A see-through hood covers a benchtop spray applicator and tips up on two side pivots. This piece is one end of it. Datum: pivot axis; y back, z up, in mm.

- A clear acrylic skin, 4 thick, is joined edge-on to the inner face. Its outer face runs from y −312.5, z −267 upward, leaning back 12°, round a bend of 40 outside radius, and then along a roof line rising backward at 12° to y −47.5, z 9.9.
- The deck's face is at z −268; the gap beside it must be covered from view and draught.
- The case ends at y 47. A gas union sticks out of its side below z −320.
- Pivot: a bush of 11.8 diameter with a 17 flange outside, and a 19 washer inside, pressed together with 815 N.
- Occasional solvent splashes.
- 300 a year, fitting either end.

The skin is acrylic, so the cheek is too: the two can be cemented, and the end stays clear. It is a flat 4 mm sheet, laser cut, and symmetrical through its thickness, so one shape serves both ends.

Front and top edges follow the skin's outer face, including the R40 bend, so the joint ends flush. The front edge carries on past the skin's foot to z −286. That hangs 18 mm below the deck and covers the gap, well above the gas union. The rear edge stops at y 42, 5 mm short of the back of the case. The other corners are rounded to 2 mm.

The pivot hole is 12 mm, a loose fit for the bush, so that the clamped faces and not the hole's edge take the load. Under the 17 mm flange the pressure is 815 / 114 = 7 MPa. Chloroform will craze acrylic, so splashes have to be wiped off. Laser cutting leaves stress in the edges and round the pivot hole, and cement or a splash would craze them there first. The cut cheek is therefore annealed before it is cemented, lying flat at 80 °C for about 4 hours, and cooled slowly. Acrylic softens only at about 100 °C, so the cheek keeps its shape.

CAD program (build123d, mm):

```python
"""Hood cheek."""

from functools import cache
from math import radians, tan
from build123d import *

DEPTH = 378
BACK_Z = 385
LEAN = 12  # the front leans back and the roof falls forward by this angle
FOOT_H = 8
SLOPE = tan(radians(LEAN))
ACRYLIC = 4
HOOD_R = 40
HOOD_SETBACK = 1.5
CHEEK_Z = 69
CHEEK_BACK = 373
PIVOT_Y, PIVOT_Z = 331, 355
BUSH_D = 12


def roof(y):
    return BACK_Z - (DEPTH - y) * SLOPE


def face_y(z):
    return (z - FOOT_H) * SLOPE


KNEE_Z = (BACK_Z - (DEPTH - HOOD_SETBACK + FOOT_H * SLOPE) * SLOPE) / (1 - SLOPE**2)  # where the front and the slope would meet
KNEE = Vector(0, face_y(KNEE_Z) + HOOD_SETBACK - PIVOT_Y, KNEE_Z - PIVOT_Z)


@cache
def make_hood_cheek():
    """Lies flat: x runs toward the back of the machine and y upward. Laser cut, then annealed at 80 degrees C for 4 hours before it is cemented."""
    back, low = CHEEK_BACK - PIVOT_Y, CHEEK_Z - PIVOT_Z
    with BuildPart() as cheek:
        with BuildSketch() as outline:
            Polygon((face_y(CHEEK_Z) + HOOD_SETBACK - PIVOT_Y, low), (back, low), (back, roof(CHEEK_BACK) - PIVOT_Z), (KNEE.Y, KNEE.Z), align=None)
            knee, *corners = outline.vertices().sort_by_distance((KNEE.Y, KNEE.Z, 0))
            fillet(corners, 2)
            fillet(outline.vertices().sort_by_distance(knee)[0], HOOD_R)
            Circle(BUSH_D / 2, mode=Mode.SUBTRACT)
        extrude(amount=ACRYLIC / 2, both=True)
    return cheek.part


result = make_hood_cheek()
```
